The gun should snip sealant spouts when the trigger is squeezed, and this is the piece that cuts. Origin at the trigger's pivot, trigger at rest.

The spout goes through a 9 mm hole in the handle's near wall, centred 12.5 mm ahead of the pivot and 14 mm above it. The trigger turns 47°, its upper end moving forward. The blade lies on the trigger's near cheek, in a gap of 1.6 mm to the wall before painting, and must not rub when the trigger sits centred. It fits over the 5 mm pivot rivet and is held by the tail of the drive pin, 5.6 mm behind and 13.2 mm above the pivot. That tail swells to 4.3 mm when set, and nothing of it may stand proud towards the wall. The hole must be clear until the squeeze starts and fully swept before it ends. Sealant and damp get in. We need 300,000 a year.

A flat blade 1.2 mm thick fills most of the gap and leaves 0.4 mm to the wall before paint. Its edge has to lie close to the wall to shear the spout, so the single 35° bevel is ground on the trigger side, with a 0.1 mm land.

The edge points almost straight at the pivot. The hole spans radii of 14.3 to 23.3 mm from there, and the edge covers both ends. At rest it stands 1.1 mm behind the hole, and it has crossed after about 31° of the 47°.

Two holes locate the blade: 5.5 mm, loose on the pivot, and 4.3 mm for the pin's tail. The second is countersunk to 5.7 mm, so the tail spreads flush and clamps the blade. The profile, in C45, is stamped, hardened to about 45 HRC, ground on its one edge, phosphated and oiled.

The model, in CadQuery:

```python
"""Cutter blade. It lies on the trigger with z = 0, on the pivot and the drive pin; its edge sweeps across the cutter hole.

The origin is the pivot, with x rearward, y up and z toward the near wall. The blade is drawn 35° into the squeeze, not at rest.
"""

from math import radians, tan
import cadquery as cq

RIVET_PLAY = 0.3  # of the hole round the drive pin's tail, before the tail is set
PIN_X, PIN_Z = -3, 14  # the drive pin is a shouldered rivet, which also fastens the blade
PIN_TAIL_D = 4
PIN_PEEN_D = 5.7
BLADE_T, BLADE_EYE, BLADE_HOLE_D = 1.2, 6, 5.5
EDGE_ROOT, EDGE_TIP = (-10, 6), (-22, 13)
EDGE_START, EDGE_ANGLE, EDGE_LAND = 1.5, 35, 0.1  # its bevel
PIN_SET_D = PIN_TAIL_D + RIVET_PLAY  # setting swells the tail until it fills the near cheek and the blade
BLADE = [(BLADE_EYE, -BLADE_EYE, 5), (PIN_X + BLADE_EYE, PIN_Z + BLADE_EYE, 5), (PIN_X - BLADE_EYE, PIN_Z + BLADE_EYE, 10),
         (*EDGE_TIP, 1), (*EDGE_ROOT, 1.5), (-BLADE_EYE, -BLADE_EYE, 5)]


def bevel_edge():
    """Start and end of the blade's ground edge, which runs on past the tip."""
    root, tip = cq.Vector(*EDGE_ROOT, 0), cq.Vector(*EDGE_TIP, 0)
    along = (tip - root).normalized()
    return root + along * EDGE_START, tip + along


blade = cq.Workplane("XY").polyline([p[:2] for p in BLADE]).close().extrude(BLADE_T)
for x, y, radius in BLADE:
    blade = blade.edges(cq.selectors.NearestToPointSelector((x, y, BLADE_T / 2))).fillet(radius)

start, end = bevel_edge()
edge = cq.Plane(
    origin=(start.x, start.y, BLADE_T - EDGE_LAND),
    xDir=(start - end).cross(cq.Vector(0, 0, -1)),
    normal=start - end,
)
wedge = [(0, 0), (BLADE_T / tan(radians(EDGE_ANGLE)), -BLADE_T), (-1, -BLADE_T), (-1, 0)]
blade = blade.cut(cq.Workplane(edge).polyline(wedge).close().extrude(-(end - start).Length))

result = (
    blade.faces(">Z").workplane(origin=(0, 0, BLADE_T))
    .hole(BLADE_HOLE_D)
    .moveTo(PIN_X, PIN_Z)
    .cskHole(PIN_SET_D, PIN_PEEN_D, 90)
)
```
